- Mudguard over the left rear wheel of a robotic mower: keeps wet clippings off the body and hands off the tread.
- Datum: the axle; distances outward from the mower's middle; angles rearward from upright.
- Tyre: radius 163, from 171 to 239 mm out.
- Bracket: a 3 mm plate, its inboard face 155.5 mm out. Two arms, 19 mm wide, end at radius 173, at 5° and 62°. Each has two M3 threads at radius 168, 10 mm apart, open to the inboard side.
- The body's side wall stands 146 mm out. In line with the arms the body reaches only to radius 160, so screws and key get to the threads past it.
- Cover at least the inner 60 mm of the tyre's width, from upright to 80°; stay within 200 mm behind the axle.
- Sun, frost, knocks from branches.
- 3,000 a year.

A guard that meets branches should give and spring back, so I choose PP, moulded with a 2.2 mm wall. Plain PP turns brittle near 0 °C and cracks after long sun, so it must be an impact copolymer with a UV stabiliser.

The shell sweeps from -10° to 80° about the axle and ends in a round nose at each end, so nothing catches. It is 76 mm wide. The crown lies at radius 182 and falls to 176 at the sides, whose edges reach down to 174. That leaves at least 11 mm over the tread for mud and for the tyre's flexing.

The bracket lies just at the shell's inner edge, and its threads open inboard. Two ribs therefore cross the outside of the shell, pass over the arms' ends, and come down as lugs on the inboard face. Each lug has two 3.4 mm holes. The ribs stand 2.2 mm proud and widen toward their feet, so they spread the lugs' load into the thin shell.

The part in CadQuery (millimetres):

```python
"""Left fender. The origin lies on the axle, 196.5 mm out from the mower's middle; +y is the fender's inner side, and +x points rearward.
It is drawn turned 35 degrees forward from its place on the mower, so that its middle stands upright."""

import math
import cadquery as cq

FULL = 999  # a corner as round as its sides allow
CLEAR = {2.2: 2.7, 2.9: 3.4, 3.5: 4, 4.2: 4.8, 3: 3.4, 4: 4.5, 5: 5.5, 6: 6.6}
MOTOR_Y = 150
MOTOR_FLANGE = (72, 5.5)
FENDER_Y, FENDER_HALF, FENDER_EDGE, FENDER_CROWN, FENDER_WALL = 196.5, 38, 174, 182, 2.2
FENDER_SPAN, FENDER_STAYS, FENDER_PARTING, STAY_SCREW_R = (-10, 80), (5, 62), 175.8, 168
STAY_Y = MOTOR_Y + MOTOR_FLANGE[1]
AXLE = ((0, 0, 0), (0, 1, 0))


def rise(run, angle):
    return run * math.tan(math.radians(angle))


def outline(plane, corners):
    """The closed outline through corners (u, v) or (u, v, radius); the first corner is sharp."""
    wire = cq.Workplane(plane).moveTo(*corners[0])
    for before, here, after in zip(corners, corners[1:], corners[2:] + corners[:1]):
        if len(here) == 2:
            wire = wire.lineTo(*here)
            continue
        apex = cq.Vector(*here[:2])
        come, go = apex - cq.Vector(*before[:2]), cq.Vector(*after[:2]) - apex
        reach = min(here[2] * math.tan(come.getAngle(go) / 2), 0.48 * min(come.Length, go.Length))
        start, end = apex - come.normalized() * reach, apex + go.normalized() * reach
        wire = wire.lineTo(start.x, start.y).tangentArcPoint((end.x, end.y), relative=False)
    return wire.close()


def fender_arc(y, drop=0):
    """Radius of the fender's top at y from its middle."""
    return FENDER_CROWN - drop - (FENDER_CROWN - FENDER_EDGE - 2) * (y / FENDER_HALF) ** 2


def crown_radius(half):
    """Radius of the round crown that spans half to each side."""
    sag = fender_arc(0) - fender_arc(half)
    return (half**2 + sag**2) / (2 * sag)


def crown_height(y, drop, half):
    """Height at y of the round crown, lowered by drop."""
    r = crown_radius(half)
    return FENDER_CROWN - drop - r + math.sqrt(r**2 - y**2)


def fender_section(drop, base, half=FENDER_HALF):
    """The fender's crown lowered by drop, over a flat underside at radius base."""
    edge = fender_arc(half, drop)
    return (
        cq.Workplane("YZ")
        .moveTo(-half, edge)
        .threePointArc((0, fender_arc(0, drop)), (half, edge))
        .lineTo(half - 0.05, base)
        .lineTo(0.05 - half, base)
        .close()
    )


def wall_section():
    """The inner half of the fender's wall."""
    under = FENDER_HALF + 1
    depth = FENDER_CROWN - FENDER_WALL - FENDER_EDGE
    foot = math.sqrt(depth * (2 * crown_radius(under) - depth))
    return (
        cq.Workplane("YZ")
        .moveTo(0, FENDER_CROWN)
        .threePointArc(
            (FENDER_HALF / 2, crown_height(FENDER_HALF / 2, 0, FENDER_HALF)),
            (FENDER_HALF, fender_arc(FENDER_HALF)),
        )
        .lineTo(FENDER_HALF - 0.05, FENDER_EDGE)
        .lineTo(foot, FENDER_EDGE)
        .threePointArc(
            (foot / 2, crown_height(foot / 2, FENDER_WALL, under)),
            (0, FENDER_CROWN - FENDER_WALL),
        )
        .close()
    )


def fender_form():
    """The section swept about the axle, with a round nose at each end; its middle stands upright."""
    span = FENDER_SPAN[1] - FENDER_SPAN[0]
    middle = wall_section().revolve(span, (0, 0), (1, 0)).faces("not %PLANE").rotate(*AXLE, -span / 2)
    nose = wall_section().revolve(180, (0, 0), (0, 1)).faces("not >X").rotate(*AXLE, -span / 2)
    faces = middle.vals() + nose.vals()
    faces += [face.rotate((0, 0, 0), (0, 0, 1), 180) for face in faces]
    return cq.Workplane(obj=cq.Solid.makeSolid(cq.Shell.makeShell(faces)))


def fender_lug_side():
    """All that lies inboard of a lug's drafted face."""
    foot, head = [(FENDER_Y - STAY_Y + rise(STAY_SCREW_R + 3 - r, 0.65), r) for r in (155, 185)]
    return cq.Workplane("YZ").polyline([foot, (200, foot[1]), (200, head[1]), head]).close().extrude(22, both=True)


lug, rim = FENDER_Y - STAY_Y, FENDER_PARTING
crown = [(y, fender_arc(y, -2.2), FULL) for y in (-14, 0, 14)]
rib = [
    (-29, FENDER_EDGE),
    (-29, fender_arc(29, -2)),
    *crown,
    (FENDER_HALF - 4, fender_arc(FENDER_HALF - 4, -2.2), 10),
    (lug + 4.8, rim + 2.7),
    (lug + 4.8, FENDER_EDGE),
]

# one stay's rib and screw lug, upright
lug_low, lug_high = STAY_SCREW_R - 6, rim + 1
lug_block = (
    cq.Workplane("ZX", origin=(0, lug - 0.5, (lug_low + lug_high) / 2))
    .placeSketch(cq.Sketch().rect(lug_high - lug_low, 24).vertices().fillet(1.5))
    .extrude(4.9, taper=1)
    .intersect(fender_lug_side())
)
rib_sides = (
    cq.Workplane("XZ")
    .polyline([(-7, 187), (7, 187), (19, FENDER_EDGE), (-19, FENDER_EDGE)])
    .close()
    .extrude(60, both=True)
)
screws = (
    cq.Workplane("XZ", origin=(0, 60, 0))
    .pushPoints([(-5, STAY_SCREW_R), (5, STAY_SCREW_R)])
    .circle(CLEAR[3] / 2)
    .extrude(30)
)
stay = (
    outline("YZ", rib)
    .extrude(19, both=True)
    .intersect(rib_sides)
    .cut(cq.Workplane("XZ").circle(rim).extrude(60, both=True))
    .union(lug_block)
    .cut(screws)
    .cut(fender_section(1, FENDER_EDGE - 4, FENDER_HALF - 1).revolve(120, (0, 0), (1, 0)).rotate(*AXLE, -60))
)

fender = fender_form()
for angle in FENDER_STAYS:
    fender = fender.union(stay.rotate(*AXLE, angle - sum(FENDER_SPAN) / 2))

result = fender
```
